On a force-feedback glove a small gear motor winds in the thumb's cord, braided and 0.5 mm thick, and this is the piece on its shaft that does the winding; it must pull with 90 N from the 0.22 N m that the motor gives, over a stroke of about 37 mm. The shaft is 3 mm thick with a flat 1 mm from its axis, and from the face of the ball bearing at its end, whose inner ring is 4.3 mm across, there are 9 mm to the motor's mount; a fixed ring of 9.6 mm bore surrounds the first 5 mm, the cord arrives 2.7 mm up, and tools reach in only above the ring. Sixty a year, and the cord's end must be renewable in place.

Pull settles the drum. At 4.2 mm diameter the cord's middle runs 2.4 mm out, so 0.22 N m give 92 N. That leaves 0.6 mm of wall round the shaft, which calls for metal: aluminium 6061, turned, then tumbled so that no edge frays the cord.

The drum is 3.4 mm wide, enough for six turns side by side. The stroke takes 37 / (2π × 2.4) = 2.5 of them, so two can always stay on and take most of the load off the knot.

The flange and hub are 9 mm across, 0.3 mm off the ring, too little for the cord to slip through. A 4.2 mm foot touches only the bearing's inner ring.

Everything that needs a tool is in the hub, above the ring: an M2 set screw on the shaft's flat and, opposite, a pocket for the knot. A 0.8 mm hole leads the cord from there down to the drum.

The part in FreeCAD (millimetres):

```python
"""Thumb spool. z runs along the shaft toward the motor; the bearing's face lies at z = -16."""

import FreeCAD as App
import Part
from FreeCAD import Vector

SPOOL_D = 9
THUMB_DRUM_D = 4.2
SHAFT_D = 3
SPOOL_Z = (-16, -15.7, -15, -11.6, -8)  # foot, flange, drum, hub, top
SPOOL_FOOT_D, TIE_HOLE_D, TIE_HOLE_R, SET_SCREW_Z = 4.2, 0.8, 3.5, -9.8
KNOT_D, KNOT_L = 2, 2  # the knot lies in a pocket in the hub's side, within reach above the ring


def rod(d, z0, z1, x=0, y=0):
    """A round boss or hole along z."""
    return Part.makeCylinder(d / 2, z1 - z0, Vector(x, y, z0))


drum_d = THUMB_DRUM_D

foot, flange, drum, hub, top = SPOOL_Z
r = SPOOL_D / 2
spool = rod(SPOOL_FOOT_D, foot, flange).multiFuse([
    rod(SPOOL_D, flange, drum),
    rod(drum_d, drum, hub),
    rod(SPOOL_D, hub, top),
]).removeSplitter()
spool = spool.cut(rod(SHAFT_D, foot - 1, top + 1))
spool = spool.cut(rod(TIE_HOLE_D, hub, top, 0, TIE_HOLE_R))

# the pocket's cutter starts 1 mm outside the hub
spool = spool.cut(Part.makeCylinder(KNOT_D / 2, KNOT_L + 1, Vector(0, r + 1, SET_SCREW_Z), Vector(0, -1, 0)))
spool = spool.cut(Part.makeCylinder(1, r + 1, Vector(0, 0, SET_SCREW_Z), Vector(0, -1, 0)))  # tapped M2

result = spool
Part.show(result)
```
